- Holds a small free wheel under a pool cleaner, and lets the owner set its steering angle by hand. The angle must then stay put.
- Datum: the wheel's axle; heights are upward from it.
- Wheel: 30 mm across, 15 mm wide, on a 5 mm headed pin 23 mm long that must sit fast in the fork.
- The socket's ceiling is at 22 mm. Over the axle it has a bore, 9 mm deep and open behind, that narrows from 14.2 mm near its mouth to 14 mm.
- The ceiling also has an arc slot, 3.7 mm wide, 13 mm from the bore's axis. It goes right through the ceiling's 3 mm, with free room above. Its centreline runs from 2.4° to 9.6° off the line of travel, on the side toward the machine's middle. The wheel must steer from 2° to 10°.
- The socket is 34.5 mm wide.
- Set down hard on one wheel, the full machine puts 100 N upward and 30 N sideways on it.
- Chlorinated water; fitted without tools; 100,000 a year.

Snapping in and gripping a pin suit acetal, injection moulded in one piece. Holding an angle by friction suits it less: it is slippery, and its pressure fades.

A 33 mm flange bears on the ceiling and takes the 100 N. Above it the stem is split by task. Two prongs, 6 mm wide, snap behind the bore with barbs that reach 0.6 mm past it when free. Near the top they stand 0.2 mm proud of the bore, which leaves the barbs 0.4 mm of hold, and that pressure must hold the steering. It is about 5 N a prong, or 14 N mm in all at a friction of 0.2; the flange's friction adds to it only under load. Acetal loses about half of the pressure in 1000 hours, and then 1 N at the tread's edge, 7.5 mm out, can turn an unloaded wheel. So it is open whether the angle stays put: aged forks must be tried before the mould is made. Two stiff sectors between them, about 0.17 mm clear of the bore, catch side load before the prongs bend far.

A 3.5 mm peg in the arc slot has 0.1 mm of play at each end, which gives 2° to 10°.

The cheeks leave 16 mm for the wheel. They are 3 mm thick at the axle and 3.4 mm at the flange. The 30 N acts at the floor, 15 mm below the axle and 33.5 mm below the flange. If one cheek takes it all, it sees 1005 N mm, about 27 MPa, under half of acetal's yield of about 60 MPa. Their 4.92 mm holes grip the pin. Windows in the flange let the mould form the barbs.

CAD program (build123d, mm):

```python
"""End fork."""

from functools import cache
from math import radians, tan
from build123d import *

DRAFT, FINE = 1.0, 0.6  # degrees: walls; ribs, bosses and bores
END_WHEEL = (30, 15, 22, 19)
END_FLANGE_D = 33
FLANGE_T = 3.5
AXLE_D = 5
CHEEK_T = 3
WHEEL_PLAY = 0.5
PRONG_CATCH = 9
PRONG_TOP = 14.5
STEM_R, STEM_WALL, STEM_BARB, STEM_SPRING, STEM_PRONG_W, STEM_SLIT = 7, 1.4, 0.6, 0.2, 6, 1.2  # the stem's two prongs press in the socket's bore, to hold the steering
PEG_D = 3.5
PEG_H = 8
END_PEG_Y = 13
BOTH = (0, 180)


def lean(height, draft=DRAFT):
    return abs(height) * tan(radians(draft))


def turned(*points):
    with BuildPart() as solid:
        with BuildSketch(Plane.XZ):
            Polygon(*points, align=None)
        revolve(axis=Axis.Z)
    return solid.part


def drafted(outline, wide, narrow, draft=DRAFT):
    """A prism with this outline at height `wide`, which tapers toward height `narrow`."""
    solids = []
    for face in outline.faces():
        face = face if face.normal_at().Z > 0 else -face
        solid = Solid.extrude_taper(face, (0, 0, abs(narrow - wide)), draft)
        solids.append(Pos(0, 0, wide) * (solid if narrow > wide else solid.mirror(Plane.XY)))
    return solids[0] if len(solids) == 1 else solids


def peg(d, wide, narrow, draft=FINE):
    return turned((0, wide), (d / 2, wide), (d / 2 - lean(narrow - wide, draft), narrow), (0, narrow))


def block(x0, x1, y0, y1, z0, z1):
    return Solid.make_box(x1 - x0, y1 - y0, z1 - z0, Plane((x0, y0, z0)))


def oblong(size, grow=0.0):
    """A rectangle (width, length) or a rounded one (width, length, corner), grown all round."""
    with BuildSketch() as outline:
        if len(size) == 3:
            RectangleRounded(size[0] + 2 * grow, size[1] + 2 * grow, size[2] + grow)
        else:
            Rectangle(size[0] + 2 * grow, size[1] + 2 * grow)
    return outline.sketch


def across(plane, points, half):
    """A polygon on an upright plane, extruded to both sides."""
    with BuildPart() as solid:
        with BuildSketch(plane):
            Polygon(*points, align=None)
        extrude(amount=half, both=True)
    return solid.part


def around(shape, angles=BOTH):
    return [Rot(0, 0, angle) * shape for angle in angles]


def fork_half(wheel):
    return wheel[1] / 2 + WHEEL_PLAY + CHEEK_T


def cheeks(wheel):
    _, width, drop, wide = wheel
    root, low, outer, inner = drop - FLANGE_T, -wide / 2, fork_half(wheel), width / 2 + WHEEL_PLAY
    up, down = lean(root, 0.55), lean(low, 0.55)
    with BuildPart() as pair:
        with BuildSketch(Plane.YZ):
            Circle(wide / 2)
            Polygon((-wide / 2, 0), (wide / 2, 0), (wide / 2 + lean(root), root), (-wide / 2 - lean(root), root), align=None)
            Circle((AXLE_D - 0.08) / 2, mode=Mode.SUBTRACT)
        extrude(amount=outer + 1, both=True)
        add(around(across(Plane.XZ, [(inner - up, root), (outer + up, root), (outer - down, low), (inner + down, low)], wide)), mode=Mode.INTERSECT)
    return pair.part


def stem_window():
    """Lets the mould reach under the split stem's barbs."""
    drop = END_WHEEL[2]
    catch = drop + PRONG_CATCH + 0.1
    return turned((STEM_R - 0.05, drop - FLANGE_T), (STEM_R + 2.4, drop - FLANGE_T), (STEM_R + 2, catch), (STEM_R + STEM_SPRING, catch)) & block(-STEM_PRONG_W / 2 - 0.2, STEM_PRONG_W / 2 + 0.2, -12, 12, 0, catch)


@cache
def make_end_fork():
    drop = END_WHEEL[2]
    catch, top, bore = drop + PRONG_CATCH + 0.1, drop + PRONG_TOP, STEM_R - STEM_WALL
    with BuildPart() as stem:
        add(turned((bore - 0.2, drop), (STEM_R + STEM_BARB, drop), (STEM_R + STEM_BARB, catch + 1), (STEM_R - 0.6, top), (bore, top)))
        add(drafted(oblong((STEM_PRONG_W, 30)), drop, top), mode=Mode.INTERSECT)
    # Beside the prongs, two stiff sectors take the side loads
    with BuildPart() as guides:
        add(turned((bore - 0.2, drop), (STEM_R - 0.05, drop), (STEM_R - 0.15, catch - 2), (STEM_R - 0.7, catch - 1), (bore, catch - 1)))
        add(drafted(oblong((STEM_PRONG_W + 2 * STEM_SLIT + 0.3, 30)), catch, drop), mode=Mode.SUBTRACT)
    with BuildPart() as fork:
        add(peg(END_FLANGE_D, drop, drop - FLANGE_T, DRAFT))
        add(cheeks(END_WHEEL) & peg(END_FLANGE_D - 0.4, drop, -drop))
        add([stem.part, guides.part])
        add(stem_window(), mode=Mode.SUBTRACT)
        add(Pos(0, -END_PEG_Y) * peg(PEG_D, drop, drop + PEG_H))
    return fork.part


result = make_end_fork()
```
